Over the cable connector of a seabed station the guard cage has an opening, and this part is its upper edge. Take the station's axis and base as datum. At height 299 three guard rods must be joined to it, at 285°, 315° and 345°, with their inner faces at a radius of 500; two of them end here. At each end it meets a 4 mm tab that fixes it to the frame. The tabs finish at 273.15° and 356.85°, between radii of 490 and 494. A small gate hangs from it at 294.5°. An ROV's arm may lean on its middle with 450 N. It is in seawater for five years, where the station's anodes, joined to it metal to metal through the frame, keep bare 316 from pitting, and we build 30 stations a year.

The rods' inner faces lie on a circle, so the part is an arc of round 316 bar, ring-rolled to one radius. No tooling is needed, and round bar has no edge to cut a tether.

The bar is 22 thick on a centre-line radius of 489, which brings its outside to 500, where the rods touch it and are welded. It sweeps 83.7°, so its ends butt against the two tabs.

The diameter comes from the arm. For a push inward, taking the bar as straight between its tabs, 652 apart, with no help from the rods, the stress is 450 × 652 / 4 / 1,045 = 70 MPa, about a third of yield. On the same sum a 12 mm bar would reach 430 MPa and bend.

The model, in FreeCAD:

```python
"""Bumper bar. The origin is on the station's axis, level with the bar's centre line, 299 above the base. The arc starts here at 0°, which is 273.15° on the station."""

import FreeCAD as App
import Part
from FreeCAD import Vector

BAND_R = 500
BUMPER_D = 22
BUMPER_AZ0 = 273.15
BUMPER_AZ1 = 356.85
BUMPER_R = BAND_R - BUMPER_D / 2


def pipe_section(origin, way, d):
    return Part.Face(Part.Wire(Part.makeCircle(d / 2, origin, way)))


r = BUMPER_R
d = BUMPER_D
angle = BUMPER_AZ1 - BUMPER_AZ0

hoop = pipe_section(Vector(r, 0, 0), Vector(0, 1, 0), d).revolve(Vector(0, 0, 0), Vector(0, 0, 1), angle)

result = hoop
Part.show(result)
```
